The CO2 sensor of our incubator hangs in a 43 mm hole in the chamber's ceiling. This part holds it there and closes the hole, and comes down by hand when the sensor is replaced.

From the hole's centre:
- Two M4 studs hang from the ceiling, 38 mm to the left and right. Wing nuts on them, about 100 N each, press your part up against a soft seal. The seal has a 52 mm round opening and 12.5 mm holes around the studs. It needs an even squeeze of 0.7 mm.
- The sensor's body, 38 mm across, stands on your upper face. Its 18 mm nose points down into the chamber and is 24 mm long. It has M3 threads 14 mm in front of and behind the centre. An O-ring in its face, 32 mm inside, seals against your part.

Below is near-saturated air at up to 50 °C, and staff wipe with 70% ethanol. We will order 3,000 a year.

Only two nuts press on the seal, so the part must be stiff enough to carry their force to the middle. I make it a flat plate of 2 mm stainless 304. The holes leave 45 mm of metal across its centre line. Under 2 N/mm between nuts 76 mm apart it bows 5 x 2 x 76⁴ / (384 x 193,000 x 30) = 0.15 mm, against a squeeze of 0.7 mm. A 1.2 mm plate would bow about 0.7 mm and could leak at the middle.

It is 100 x 70 mm with 8 mm corners. That covers the seal's 52 mm opening with 9 mm to spare in front and behind.

The nose has an 18.4 mm hole and the M3 screws 3.4 mm ones. All three lie inside the O-ring, so gas that creeps through them stops there. The stud holes are 5 mm, for easy fitting overhead.

The plate is laser-cut, tumbled so that its edges don't cut fingers or gloves, and passivated.

The model, in build123d:

```python
"""Sensor plate."""

from build123d import *

PLATE_T = 2
SENSOR_W, SENSOR_D, SENSOR_STUDS, SENSOR_SCREWS = 100, 70, [(-38, 0), (38, 0)], [(0, -14), (0, 14)]


def pierce(plane, spots, shape, reach=3):
    """Cuts a shape, or a hole of that diameter, at each spot, to reach on both sides of the plane."""
    with BuildSketch(plane) as cuts, Locations(*spots):
        Circle(shape / 2) if isinstance(shape, (int, float)) else add(shape)
    extrude(cuts.sketch, reach, both=True, mode=Mode.SUBTRACT)


def oblong(w, h, r=0):
    with BuildSketch() as outline:
        RectangleRounded(w, h, r) if r else Rectangle(w, h)
    return outline.sketch


def slab(w, h, t, r=0):
    with BuildPart() as part:
        extrude(oblong(w, h, r), t)
    return part.part


with BuildPart() as part:
    add(slab(SENSOR_W, SENSOR_D, PLATE_T, 8))
    pierce(Plane.XY, SENSOR_STUDS, 5)
    pierce(Plane.XY, SENSOR_SCREWS, 3.4)
    pierce(Plane.XY, [(0, 0)], 18.4)

result = part.part
```
